A motor controller in a robot's closed hull needs a seat that also takes away its heat.

- It sits between two steel rails. Their top flanges are 290 mm apart inside and 356 mm over the outside.
- M6 threads in the rails: 318 mm across, 170 mm along.
- The controller weighs 1.7 kg and has a flat base, 198 × 120 mm. Its four M4 holes are 184 × 96 mm apart, on the same centre as the rail threads.
- It gives off about 100 W at full output.
- Jolts reach five times its weight.
- The controller is replaced from above. Nobody can reach underneath.

Make 40 a year.

Heat decides this part more than weight. A jolt of 83 N at mid-span gives only about 8 MPa in a 5 mm plate, so thinner sheet would be strong enough. The thickness is there to carry heat sideways from the controller's base to the rest of the plate and into the rails.

I use aluminium 5052, a good conductor that comes as plate and needs no paint. The plate is 350 × 200 mm, just inside the rails' outer faces. Outside the controller's base and the 30 mm strips that lie on the rail flanges, its two faces offer about 0.10 m² to the air, a little over four times that base. The temperature at full output still has to be tested.

Four 6.6 mm holes take the screws into the rails. The controller's screws go into M4 nuts pressed in from below, so it comes off from above with one key. It is a flat laser-cut blank with 8 mm corners.

The part in CadQuery (millimetres):

```python
"""Heat spreader."""

import cadquery as cq

CLEARANCE = {3: 3.4, 4: 4.5, 5: 5.5, 6: 6.6, 8: 9, 10: 11, 12: 13.5}
CLINCH = {4: (5.4, 7.9, 2), 6: (8.7, 11, 4)}  # shank, body, height
RAIL_X = 175
RAIL_BOLT_X = 159
SPREADER_T = 5
SPREADER_L = 200
SPREADER_BOLTS = 170
CONTROLLER = (170, 120, 52)
EAR_L = 14

length, width, _ = CONTROLLER

spreader = (
    cq.Workplane("XY")
    .rect(2 * RAIL_X, SPREADER_L)
    .extrude(SPREADER_T)
    .edges("|Z")
    .fillet(8)
    .faces(">Z")
    .workplane(origin=(0, 0, SPREADER_T))
    .rarray(2 * RAIL_BOLT_X, SPREADER_BOLTS, 2, 2)
    .hole(CLEARANCE[6])
    .faces(">Z")
    .workplane(origin=(0, 0, SPREADER_T))
    .rarray(length + EAR_L, width - 24, 2, 2)
    .hole(CLINCH[4][0])
)

result = spreader
```
